Two people carry a 48 kg battery module by a handle at each end of its lid. When another module is stacked on top, the handle enters a pocket in that module's floor and guides it. All heights are from the lid.

Requirements:
- Fixing: two M6 cap screws, heads 10 mm across and 6 mm high, driven from above at 71 mm either side of the middle.
- Load: 950 N upward, spread along the grip.
- Gloved hand: 30 mm of room below the grip over a length of 100 mm.
- Pocket: 19 mm wide from 13.5 mm up, with a ceiling at 49.5 mm. Its half-length falls from 80 mm at 1.5 mm up to 70 mm at the ceiling, with 12 mm corners. Play of about 1 mm each way is wanted.
- The tower's top unit is held by an M5 screw across the middle of the grip, 41.5 mm up.
- Quantity: 200,000 a year.

Die-cast A380 suits 200,000 a year and gives the tapers that the pocket wants anyway. The handle narrows from 18 mm at the foot to 15 mm at the top, about 1.9° a side, which is also its draft. Its outer ends lean inward to follow the pocket.

At 46 mm high with a 9 mm grip, it leaves 37 mm for fingers. The grip's lower edges have a 3 mm radius where the hand bears. Two slots, about 3 mm wide at the underside, core the grip from below, narrow enough for fingers to bridge.

The load gives 950 x 114 / 8 = 13.5 N·m at mid-grip. Round the M5 hole the section modulus is about 150 mm³, so the stress is 90 MPa, below a yield of roughly 160 MPa.

Each leg is cored from above and open to the outside, down to a 4 mm seat. The screw and its key go straight in, and no thick lump of metal is left to shrink.

The part in build123d (millimetres):

```python
"""Handle."""

from build123d import *

m6_hole = 6.6
handle_h = 46
grip_t = 9
grip_r = 3
foot_w, grip_w = 18, 15
bow_outside = [(79, 0), (74, 26), (63, handle_h)]
bow_inside = [(62.5, 0), (57, handle_h - grip_t)]
leg_y, leg_seat, leg_recess = 71, 4, 12.6
grip_hole_z = handle_h - grip_t / 2


def level(z):
    return Plane.XY.offset(z)


def edges_at(part, z):
    return part.edges().filter_by_position(Axis.Z, z - 0.01, z + 0.01)


def drill(places, d, z0, z1, taper=0):
    with BuildSketch(level(z0)) as holes:
        with Locations(*places):
            Circle(d / 2)
    extrude(holes.sketch, z1 - z0, taper=taper, mode=Mode.SUBTRACT)


def bow(half, radii):
    """One face of the handle's bow, from its right half."""
    with BuildSketch() as s:
        Polygon(*half, *[(-y, z) for y, z in reversed(half)], align=None)
        for (_, z), r in zip(half[1:], radii):
            fillet(s.vertices().filter_by_position(Axis.Y, z - 0.01, z + 0.01), r)
    return s.sketch


def handle_taper():
    with BuildPart() as p:
        with BuildSketch(Plane.XZ):
            Polygon((-foot_w / 2, 0), (foot_w / 2, 0), (grip_w / 2, handle_h), (-grip_w / 2, handle_h), align=None)
        extrude(amount=bow_outside[0][0], both=True)
    return p.part


def handle_casting():
    with BuildPart() as p:
        with BuildSketch(Plane.YZ):
            add(bow(bow_outside, (50, 12)))
            add(bow(bow_inside, (7,)), mode=Mode.SUBTRACT)
        extrude(amount=foot_w, both=True)
        add(handle_taper(), mode=Mode.INTERSECT)
        cheeks = p.faces().filter_by(lambda f: abs(f.normal_at().X) > 0.9)
        edges = cheeks.edges().filter_by(lambda e: e.center().Z > 1)
        inside = edges.filter_by(lambda e: abs(e.center().Y) < bow_inside[0][0] and e.center().Z < grip_hole_z)
        fillet(inside, grip_r)  # where the fingers bear
        fillet(edges - inside, 1.2)
        with BuildSketch(level(handle_h)), GridLocations(0, 2 * (leg_y + leg_recess / 2), 1, 2):
            RectangleRounded(leg_recess, 2 * leg_recess, 5)
        extrude(amount=leg_seat - handle_h, taper=1.4, mode=Mode.SUBTRACT)
        drill([(0, -leg_y), (0, leg_y)], m6_hole + 0.3, leg_seat, 0, taper=2)
        with BuildSketch(level(handle_h - 4)), GridLocations(0, 60, 1, 2):  # a core so narrow that fingers bridge it
            SlotOverall(52, 2.6, rotation=90)
        extrude(amount=4 - handle_h, taper=-2, mode=Mode.SUBTRACT)
        fillet(edges_at(p, handle_h - 4).filter_by(lambda e: abs(e.center().Y) < 61 and abs(e.center().X) < 2), 1)
    return p.part


with BuildPart() as p:
    add(handle_casting())
    with Locations((0, 0, grip_hole_z)):  # M5, for the tower's top unit
        Cylinder(2.5, foot_w, rotation=(0, 90, 0), mode=Mode.SUBTRACT)

result = p.part
```
